On the air side of a pump's diaphragm, this part clamps the rubber against the foot of the drive rod. The foot is an oval of 11 x 7 mm, and a boss on it, 3.4 mm across, comes through the rubber to meet this part. One countersunk 1.6 mm screw with a 3.2 mm head holds it from the air side, on the centre. At the end of each pressure stroke the chamber's floor, an oval of about 13.9 x 9.9 mm, is 1.48 mm from the face that lies on the rubber, and any space left there costs air delivery. The pressure is 20 kPa, reversing 150 times a second. Production is 10,000 a year.

Even clamping and little lost space are what count here. The outline repeats the rod's foot, 11 x 7 mm, so the rubber is gripped between matching edges. The boss is round and the one screw is central, so nothing on the plate stops it from turning as the screw is driven: a nest must hold both ovals in line until the screw is tight.

At 1.0 mm thick, the plate leaves 0.48 mm to the chamber's floor, enough for tolerances in the stack. The screw's head must not stand out into that gap, so it sits in a countersink 3.2 mm wide and 0.7 mm deep. That leaves 0.3 mm under it, and there the plate rests on the boss, which takes the screw's force directly.

Acetal is light on a part that reverses so often, and stiff enough for the small air load. It is moulded, with the screw hole and countersink formed by a pin.

The model, in CadQuery:

```python
"""Diaphragm plate. z = 0 is its air-side face, with the countersink; the face on the rubber is at z = 1.0."""

import cadquery as cq

PLAY = 0.1
PISTON = (11, 7)
PISTON_T = 0.9


def turned(*points):
    """A solid of revolution about z, from (diameter, z)."""
    return (
        cq.Workplane("XZ")
        .polyline([(d / 2, z) for d, z in points])
        .close()
        .revolve(360, (0, 0), (0, 1))
    )


plate = (
    cq.Workplane("XY")
    .slot2D(*PISTON, angle=90)
    .extrude(PISTON_T + PLAY)
    .cut(turned((0, 0), (3.2, 0), (1.8, 0.7), (1.8, 2), (0, 2)))
)

result = plate
```
